Design the one-armed lever that a modeller pushes onto a micro servo to pull a control rod. Take the end face of the servo's shaft as datum.

The shaft has 21 rounded serrations, 4.8 mm over the crests and 4.5 mm over the roots, with its end rounded by 0.6 mm. They are exposed for 3.4 mm down to the top of the servo's case, which the lever must not touch. A 2 x 4 mm screw with a head 3.4 mm across and 1.6 mm high goes into the shaft's end.

Rods are 0.8 mm wire. Users want a choice of throw, with the furthest hole 15 mm from the axis. At stall the servo gives 0.157 N·m, so the rod there pulls with 10.5 N, in either direction. The lever comes off and goes on again many times. One goes in each pack, 500,000 a year.

The socket decides the material: it must stretch slightly over the serrations and spring back each time. Acetal does that, and moulding forms the fine teeth directly in a straight pull.

The socket is 2.5 mm deep and 0.03 mm tight on the diameter, with a cone at its mouth to find the shaft. With the shaft's end on the socket's floor, the hub stays 0.9 mm above the case. A 0.9 mm web over the shaft carries the screw, whose head sits in a recess 0.8 mm deep.

Six 1.0 mm holes run from 5 to 15 mm at 2 mm pitch, which gives the choice of throw.

The arm is 1.4 mm thick and tapers from 5.6 mm wide at the axis to 3.9 mm at the last hole, following the bending moment. At the hub's edge it is about 5.2 mm wide. There 10.5 N x 11.5 mm gives about 19 MPa, well below acetal's yield.

CAD program (CadQuery, mm):

```python
"""Single horn, its outer face at z = 0 and its socket open to +z, toward the servo; the shaft's end face, on the socket's floor, is at z = 1.7."""

import math
import cadquery as cq

DRAFT = 0.6
EDGE_R = 0.2
GAP = 0.1
PUSH_FIT = 0.03  # interference on the diameter
SPLINE_TEETH = 21
SPLINE_D = 4.8
SPLINE_ROOT_D = 4.5
HORN_HUB_D, HORN_HUB_H, HORN_T = 6.9, 4.2, 1.4
HORN_SOCKET_L, HORN_SEAT_D, HORN_SEAT_H, HORN_SCREW_HOLE_D = 2.5, 4.8, 0.8, 2.2
HORN_LEAD_IN = 0.35
HORN_TIP_W, HORN_HOLE_D, HORN_HOLE_PITCH, HORN_FIRST_HOLE = 3.9, 1.0, 2.0, 5.0
ARM_HOLES, ARM_ROOT_W = 6, 5.6


def polar(radius, degrees):
    return radius * math.cos(math.radians(degrees)), radius * math.sin(math.radians(degrees))


def spline_outline(z, less=0.0):
    """Serrations with round crests and roots; less comes off the diameters."""
    half_step, mean_r = 180 / SPLINE_TEETH, (SPLINE_D + SPLINE_ROOT_D - 2 * less) / 4
    outline = cq.Workplane("XY", origin=(0, 0, z)).moveTo(*polar(mean_r, -0.5 * half_step))
    for k, d in enumerate((SPLINE_D - less, SPLINE_ROOT_D - less) * SPLINE_TEETH):
        outline = outline.threePointArc(polar(d / 2, k * half_step), polar(mean_r, (k + 0.5) * half_step))
    return outline.close()


hole_xs = [HORN_FIRST_HOLE + k * HORN_HOLE_PITCH for k in range(ARM_HOLES)]
reach = hole_xs[-1]

arm = (
    cq.Workplane("XY")
    .moveTo(reach, HORN_TIP_W / 2)
    .lineTo(0, ARM_ROOT_W / 2)
    .lineTo(0, -ARM_ROOT_W / 2)
    .lineTo(reach, -HORN_TIP_W / 2)
    .tangentArcPoint((reach, HORN_TIP_W / 2), relative=False)
    .close()
    .extrude(HORN_T, taper=2 * DRAFT)
)
hub = cq.Workplane("XY").circle(HORN_HUB_D / 2).extrude(HORN_HUB_H, taper=2 * DRAFT)
piece = arm.union(hub).faces(">Z").edges().fillet(EDGE_R)

socket = spline_outline(HORN_HUB_H - HORN_SOCKET_L, PUSH_FIT).extrude(HORN_SOCKET_L)
lead_in = cq.Solid.makeCone(
    SPLINE_ROOT_D / 2 - GAP,
    SPLINE_D / 2 + GAP,
    HORN_LEAD_IN,
    pnt=cq.Vector(0, 0, HORN_HUB_H - HORN_LEAD_IN),
)
seat = cq.Workplane("XY").circle(HORN_SEAT_D / 2).extrude(HORN_SEAT_H)
screw_hole = cq.Workplane("XY").circle(HORN_SCREW_HOLE_D / 2).extrude(HORN_HUB_H)
arm_holes = (
    cq.Workplane("XY")
    .pushPoints([(x, 0) for x in hole_xs])
    .circle(HORN_HOLE_D / 2)
    .extrude(HORN_HUB_H)
)

result = piece.cut(socket).cut(cq.Workplane(obj=lead_in)).cut(seat).cut(screw_hole).cut(arm_holes)
```
